Two people lift a patrol robot over steps by a hand hole, open at the bottom, in each side wall. This part is what the hand closes on.

- The wall is 2.5 mm steel. At grip height the hole is 146 mm wide, and the wall continues to 118 mm either side of its middle.
- The part lies against the wall's inner face and bridges the hole. Two M5 x 12 screws come from outside, 88 mm either side of the middle; nothing should need holding behind the part.
- A rubber grip 110 mm long, bought to suit, slides over the middle from one end.
- Load: half of a 120 kg robot, doubled for a jerk.
- Rain, mud and road salt.
- 60 a year.

Half the robot is 589 N. Taken at mid-span between screws 176 mm apart, it bends the bar with 589 × 176 / 4 = 25.9 N m. A 12 mm square has a section modulus of 12³ / 6 = 288 mm³, so the stress is 90 MPa, and 180 MPa in a jerk. Stainless 304 yields at about 205 MPa, and it needs no paint that a sliding grip would scrape off.

Square bar lies flat on the wall and keeps the grip from turning. It is sawn to 196 mm, which leaves 10 mm beyond each screw. The two holes are tapped M5 right through the bar: there are no nuts to hold behind it, and the screws engage 9.5 mm of thread, nearly two diameters. The ends are straight and plain, so the grip can pass. Tumbling takes off the saw burrs.

The model, in CadQuery:

```python
"""Handle bar."""

import cadquery as cq

SIDES = (1, -1)
HANDLE_BAR = 12
HANDLE_LENGTH = 196
HANDLE_SCREW_X = 88

result = (
    cq.Workplane("XZ", origin=(0, HANDLE_BAR / 2, 0))
    .box(HANDLE_LENGTH, HANDLE_BAR, HANDLE_BAR, centered=(True, True, False))
    .translate((0, 0, 0))
    .faces("<Y")
    .workplane(origin=(0, 0, 0))
    .pushPoints([(i * HANDLE_SCREW_X, 0) for i in SIDES])
    .hole(5)
)
```
